- Hinged cover that holds 8 mm component tape on its sprocket, sets the pick height and lifts for threading.
- Datum: hinge axis, a 2.97 mm pin through a hub 12.0 wide. Distances are ahead of it or above it.
- Track walls and tape's upper face: 11.2 above. Opened 30 degrees, the guide must rest on the walls.
- Pick point: 52 ahead. A pocket 3.4 x 4.3 must be open to the nozzle. Sprocket teeth 0.8 thick rise 0.8 above the tape.
- A spring lifts the tape here with up to 2.5 N.
- Shutter: slides 6 on top, on two 2 mm rivets 17 and 28 ahead. Its tongue, 6.9 wide, dips to the tape from 32.5 ahead when drawn back.
- Shutter spring: hooks in 64 ahead, 7.5 to the far side of the tape's centre.
- Latch: bears down 89 ahead, 4 above, beside the hub's near face.
- Clamp rod: while the feeder is clamped, a step on it lies 5.5 to 17.5 behind and 8.2 below, its near face 0.3 outside the hub's. It must keep the guide from opening until the clamp is released, which draws it 15 back.
- Loose components pass underneath. 3,000 a year.

The shutter has to reach the tape through the guide, so the roof is thin: 0.6 mm stainless 304, laser-cut and formed over a mandrel.

Flat, that roof would be too limp. Held at hinge and latch, 9.5 wide, it would bow 2.5 x 52² x 37²/(3 x 193,000 x 0.17 x 89) = 1 mm and spoil the pick height. A deep flange folded down the near side stiffens it and runs on to a ledge for the latch. A short far flange completes the hinge. The flanges are 12.2 apart over the 12.0 hub, with 3 mm holes reamed in line after forming.

Behind the hinge, the near flange reaches down over the clamp rod's step, which is to block it. Left flat, it would overlap the step by only 0.3 - 0.1 = 0.2 sideways, and the side play, 0.1 of the guide and 0.2 of the rod, could use that up: the guide might then lift on a clamped feeder. So the flange's lower rear corner is pressed 0.4 inward, for an overlap of 0.6, of which the play leaves 0.3. The corner still clears the body by 0.2, as the body's face round the hub lies 0.5 inside the hub's own.

One window serves tongue, nozzle and teeth. It starts 32 ahead, is 6.5 wide at the pick point, and ends as a 1.4 slot for the teeth alone.

The roof starts 3.0 ahead of the hinge, which is 11.2 x tan 15°, so its rear edge lands on the walls at 30 degrees. The rivet holes are countersunk underneath to keep the tape's path smooth.

The part in OpenSCAD (millimetres):

```openscad
// Tape guide. The hinge axis is the z axis: x runs ahead, y up and z to the near side, with the hub from z = 4.5 to 16.5.

$fn = 96;

T = 1.5;  // levers and links
GUIDE_T = 0.6;
HOOK_T = 3;
PLAY = 0.2;
STUD_D = 2;
FAR = 3;
NEAR = 16;
LINK_Z = FAR;
LEVER_Z = LINK_Z + T + PLAY;
PAWL_Z = LEVER_Z + T + PLAY;
TAPE_W = 8;
TAPE_EDGE = 1.75;
TRACK_DEPTH = 1.2;
TRACK_Y = 67;
DECK_Y = TRACK_Y + TRACK_DEPTH;
DECK_Z = 5;
SPROCKET_T = 0.8;
TRACK_Z = PAWL_Z + T + SPROCKET_T / 2 - TAPE_EDGE + TAPE_W / 2;
GUIDE = [231, 57];
GUIDE_LIFT = 30;
HINGE_D = 3;
SHUTTER_STUDS = [248, 259];
GUIDE_EYE = [295, DECK_Y + GUIDE_T / 2, 3.1];

top = DECK_Y - GUIDE.y;
z0 = DECK_Z;
z1 = NEAR;
heel = top * tan(GUIDE_LIFT / 2);  // lands on the deck when the guide is up
edge = top - GUIDE_T;
press = 0.4;  // how far the near flange's lower rear corner is set in, to catch on the clamp rod's step

arc_steps = 24;  // facets of a rounded corner
eps = 0.01;

function xy(v) = [v.x, v.y];
function unit(v) = v / norm(v);

// The points of corner p, between its neighbours a and b.
function corner_points(a, p, b) =
    len(p) < 3 ? [p] :
    let (
        back = unit(xy(a) - xy(p)),
        on = unit(xy(b) - xy(p)),
        half = acos(back * on) / 2,
        centre = xy(p) + unit(back + on) * p[2] / sin(half),
        start = xy(p) + back * p[2] / tan(half) - centre,
        from = atan2(start.y, start.x),
        turn = (cross(-back, on) > 0 ? 1 : -1) * (180 - 2 * half)
    )
    [for (i = [0 : arc_steps])
        let (angle = from + turn * i / arc_steps)
        centre + p[2] * [cos(angle), sin(angle)]];

// A polygon; each corner is [x, y] or [x, y, radius].
module outline(corners) {
    n = len(corners);
    polygon([for (k = [0 : n - 1])
        each corner_points(corners[(k + n - 1) % n], corners[k], corners[(k + 1) % n])]);
}

// Holes countersunk for a flush rivet tail, along z.
module rivet_seat(d, sink = 0.5) {
    translate([0, 0, -eps]) {
        cylinder(d = d, h = HOOK_T + 1 + eps);
        cylinder(r1 = d / 2 + sink + eps, r2 = 0, h = d / 2 + sink + eps);
    }
}

// A quarter bend along x about the origin, from the sheet at +y to the sheet at +z,
// with an inner radius of t.
module bend(width, t) {
    rotate([90, 0, 90])
        linear_extrude(width)
            polygon(concat(
                [[2 * t, -eps]],
                [for (i = [0 : arc_steps]) 2 * t * [cos(90 * i / arc_steps), sin(90 * i / arc_steps)]],
                [[-eps, 2 * t], [-eps, t]],
                [for (i = [arc_steps : -1 : 0]) t * [cos(90 * i / arc_steps), sin(90 * i / arc_steps)]],
                [[t, -eps]]
            ));
}

module roof() {
    window = [[32, 7.6], [59.5, 7.6], [59.5, 9], [55.5, 9],
              [55.5, 14.1], [44.5, 14.1], [44.5, 14.7], [32, 14.7]];
    translate([0, top + GUIDE_T, 0])
        rotate([90, 0, 0])
            linear_extrude(GUIDE_T)
                difference() {
                    outline([[heel, z0], [25, z0], [28, z0 + 1.5, 1], [62, z0 + 1.5, 0.5],
                             [62, 1.8, 1], [66, 1.8, 1], [66, z1], [heel, z1]]);
                    outline([for (c = window) [c.x, c.y, 0.25]]);  // for the shutter's tongue, the nozzle and the teeth
                    translate([GUIDE_EYE.x - GUIDE.x, GUIDE_EYE.z])
                        circle(d = 1);
                }
}

// The near flange's sheet, flat but for the corner that is pressed in.
// The slope lies 9 to 10.5 from the hinge axis, clear of the hub.
module near_sheet() {
    rotate([90, 0, 225])
        linear_extrude(200, center = true)
            polygon([[-100, 0], [9, 0], [10.5, -press], [20, -press],
                     [20, GUIDE_T - press], [10.5, GUIDE_T - press], [9, GUIDE_T], [-100, GUIDE_T]]);
}

module guide() {
    difference() {
        union() {
            roof();
            translate([heel, edge, z1])
                bend(66 - heel, GUIDE_T);
            translate([heel, edge, z0])
                mirror([0, 0, 1])
                    bend(25 - heel, GUIDE_T);
            translate([0, 0, z1 + GUIDE_T])
                intersection() {
                    near_sheet();
                    translate([0, 0, -press - eps])
                        linear_extrude(GUIDE_T + press + 2 * eps)
                            outline([[heel, edge], [heel, edge - 0.6], [-13, edge - 0.6, 3], [-12.5, -7.5, 2],
                                     [4, -7.5, 20], [23, -4.3, 20], [80, -4.3, 1], [82, 0, 1], [89, 0, 1.5],
                                     [89, 4, 0.3], [83, 4, 0.5], [83, 8.3, 1], [66, 8.3, 1], [66, edge]]);
                }
            translate([0, 0, z0 - 2 * GUIDE_T])
                linear_extrude(GUIDE_T)
                    outline([[heel, edge], [heel, edge - 1], [-6, edge - 1, 3], [-6, -5.5, 5],
                             [6, -5.5, 5], [12, 4, 3], [25, 4, 2], [25, edge]]);
        }

        // stepped slot
        translate([0, edge - 1.5, z1])
            linear_extrude(2)
                outline([[20, 0, 0.5], [20, -1.2, 0.5], [27, -1.2, 0.5],
                         [27, -3, 1], [33, -3, 1], [33, 0, 0.5]]);

        // reamed in line after forming, 0 to 0.1 further from the roof, so that the heel does not bind
        cylinder(d = HINGE_D, h = z1 + 2 * GUIDE_T + 1);

        for (x = SHUTTER_STUDS)
            translate([x - GUIDE.x, top, TRACK_Z])
                rotate([-90, 0, 0])
                    rivet_seat(STUD_D, sink = 0.3);
    }
}

guide();
```
